The rear half of a small folding toy chassis needs a bearing on the cross shaft it folds about. This is the right-hand one of a pair; 60,000 a year.

Datum: the shaft's axis and the vehicle's centre plane, with x along the deck away from the hinge. The shaft is a steel hexagon, 3.0 mm across flats and 3.46 mm over its corners, and it turns in the bracket at about 32 rpm, greased.

The frame offers a round post, 6 mm across, whose foot is 17.0 mm above the axis, at x = 2.25 mm and 18.3 mm from the centre plane. It takes a 2 mm tapping screw from below. Beside it the frame's underside is 18.2 mm above the axis, from x = −3 to 8 mm. The frame's side rail has its inner face at 25.1 mm and its lower edge 11.7 mm above the axis. Next on the shaft is a leg at 27.4 mm. A gearbox fills the space out to 14.5 mm.

Load: 20 N at the shaft, mostly along the deck.

The load acts 17 mm below the post and tries to tip the bracket about its single screw. So the bracket is an upright plate, 2 mm thick, whose top edge bears on the frame's underside 18.2 mm above the axis. Its end bears 2.7 mm from the screw, which then holds 20 × 17 / 2.7 = 126 N, to be tested.

The plate lies from 22.9 to 24.9 mm, just inside the rail. A 3 mm thick ear reaches inward under the post, with a 2.3 mm hole for the screw. A short rib stiffens the plate's outer face below the rail.

The hub passes under the rail and ends at 27.2 mm, 0.2 mm from the leg. At 6.2 mm long it steadies the shaft better than the bare plate would. Its 3.7 mm bore runs on the hexagon's corners with 0.24 mm of play.

It is moulded in ABS and drawn along the hub, so only the ear's hole needs a side core.

The part in build123d (millimetres):

```python
"""Hinge bracket right."""

import functools
import math
from build123d import *

WALL = 1.5
DRAFT = 1.0  # degrees
PLAY = 0.2  # running and end play
LEAD_IN = 0.3
JOURNAL_D = 3.7
CLEAR_D = 2.3
PITCH = 7.9
RUN_LINKS = 10
ARM = (RUN_LINKS + 0.5) * PITCH  # centre shaft to each axle
DECK_Z = 18.5
UNDER_Z = DECK_Z - WALL
AXLE_Z = 13.3
AXLE_X = math.sqrt(ARM**2 - AXLE_Z**2)
POST_X = 3.0
POST_Y = 18.3
POST_FOOT = 13.0
RIB_Z = UNDER_Z - 2.8
REAR_RISE = 4.0  # the rear half rides higher on its brackets, to fold past the gearbox
REAR_PIVOT = (AXLE_X - math.sqrt(ARM**2 - (AXLE_Z + REAR_RISE) ** 2), -REAR_RISE)
EAR_THICK, EAR_R = 3.0, 3.4
BRACKET_Y, BRACKET_HUB_R, BRACKET_HUB_Y, BRACKET_TAIL = (22.9, 24.9), 3.8, 21.0, (13.0, 8.5)
BRACKET_RIB = ((4.5, 1.5), (11.0, 5.5))
YOKE_IN = 27.4


def slope(degrees):
    return math.tan(math.radians(degrees))


def side(y):
    """The x-z plane at y; a positive extrusion runs toward -y."""
    return Plane.XZ.offset(-y)


def outline(points, radius=0.0):
    """A polygon with round corners: one radius for all, or one for each point."""
    radii = radius if isinstance(radius, (tuple, list)) else [radius] * len(points)
    turning = sum(a[0] * b[1] - a[1] * b[0] for a, b in zip(points, [*points[1:], points[0]]))
    with BuildSketch(mode=Mode.PRIVATE) as shape:
        Polygon(*(points if turning > 0 else points[::-1]), align=None)
        for point, r in zip(points, radii):
            if r:
                fillet(shape.vertices().sort_by_distance((*point, 0))[0], r)
    return shape.sketch


def boss(radius, start, end, chamfered=0.0):
    """A drafted round boss on the z axis that narrows from `start` to `end`."""
    tip, way = radius - abs(end - start) * slope(DRAFT), math.copysign(1, end - start)
    nose = [(tip, end - way * chamfered), (tip - chamfered, end)] if chamfered else [(tip, end)]
    return turned([(0, start), (radius, start), *nose, (0, end)])


def turned(points, radius=0.0, arc=360):
    """The solid of revolution about z of these (r, z) points, symmetric about +x."""
    section = outline(points, radius)
    with BuildPart(mode=Mode.PRIVATE) as solid:
        with BuildSketch(Plane.XZ.rotated((0, 0, -arc / 2 if arc < 360 else 0))):
            add(section)
        revolve(axis=Axis.Z, revolution_arc=arc)
    return solid.part


def bore(diameter, start, end, lead=LEAD_IN, draft=0.0):
    """A hole on the z axis with a lead-in at `start`; a drafted one has its size half-way down."""
    way, taper = math.copysign(1, end - start), abs(end - start) / 2 * slope(draft)
    return turned([(0, start), (diameter / 2 + taper + lead, start), (diameter / 2 + taper, start + way * lead), (diameter / 2 - taper, end), (0, end)])


ALONG_Y = Rot(-90, 0, 0)


def ear(start):
    """A screw ear under a frame post, reaching along +y or -y from `start`."""
    way = math.copysign(1, POST_Y - start)
    tip = POST_Y + way * EAR_R
    plan = outline([(POST_X - EAR_R - 0.2, start), (POST_X + EAR_R + 0.2, start), (POST_X + EAR_R, tip), (POST_X - EAR_R, tip)], (0, 0, 3.3, 3.3))
    section = outline([(start, POST_FOOT - EAR_THICK - 0.05), (tip, POST_FOOT - EAR_THICK + 0.05), (tip, POST_FOOT - 0.045), (start, POST_FOOT + 0.045)])
    with BuildPart(mode=Mode.PRIVATE) as tab:
        with BuildSketch():
            add(plan)
            with Locations((POST_X, POST_Y)):
                Circle(CLEAR_D / 2, mode=Mode.SUBTRACT)
        extrude(amount=DECK_Z)
        with BuildSketch(Plane.YZ):
            add(section)
        extrude(amount=DECK_Z, both=True, mode=Mode.INTERSECT)
    return tab.part


@functools.cache
def make_hinge_bracket_right():
    """Screwed under a post of the rear half, inside its rail; it turns on the centre shaft. The origin is the frame's: the shaft's axis lies at x = 0.75, z = -4."""
    x, z = REAR_PIVOT
    inner, outer = BRACKET_Y
    plate = outline([(x - BRACKET_HUB_R - 0.3, z - 5.5), (BRACKET_TAIL[0] + 4.5, BRACKET_TAIL[1]), (BRACKET_TAIL[0], RIB_Z), (-0.6, RIB_Z), (x - BRACKET_HUB_R + 0.6, 2)], (2.5, 2.5, 1, 1, 3))
    with BuildPart() as bracket:
        with BuildSketch(side(outer)):
            add(plate)
        extrude(amount=outer - inner)
        with Locations(Pos(x, 0, z) * ALONG_Y):
            add([boss(BRACKET_HUB_R, outer, BRACKET_HUB_Y), boss(BRACKET_HUB_R, outer, YOKE_IN - PLAY)])
            add(bore(JOURNAL_D, BRACKET_HUB_Y, YOKE_IN), mode=Mode.SUBTRACT)
        with Locations(Pos(BRACKET_TAIL[0] - 1, 0, BRACKET_TAIL[1]) * ALONG_Y):
            add(boss(2.6, inner + 0.2, BRACKET_HUB_Y - 0.5))
            add(bore(2.6, outer, BRACKET_HUB_Y - 1), mode=Mode.SUBTRACT)
        with BuildSketch(side(outer)):
            SlotCenterPoint([(a + b) / 2 for a, b in zip(*BRACKET_RIB)], BRACKET_RIB[1], 1.2)
        extrude(amount=-WALL)
        add(ear(inner + 0.2))
    return bracket.part


result = make_hinge_bracket_right()
```
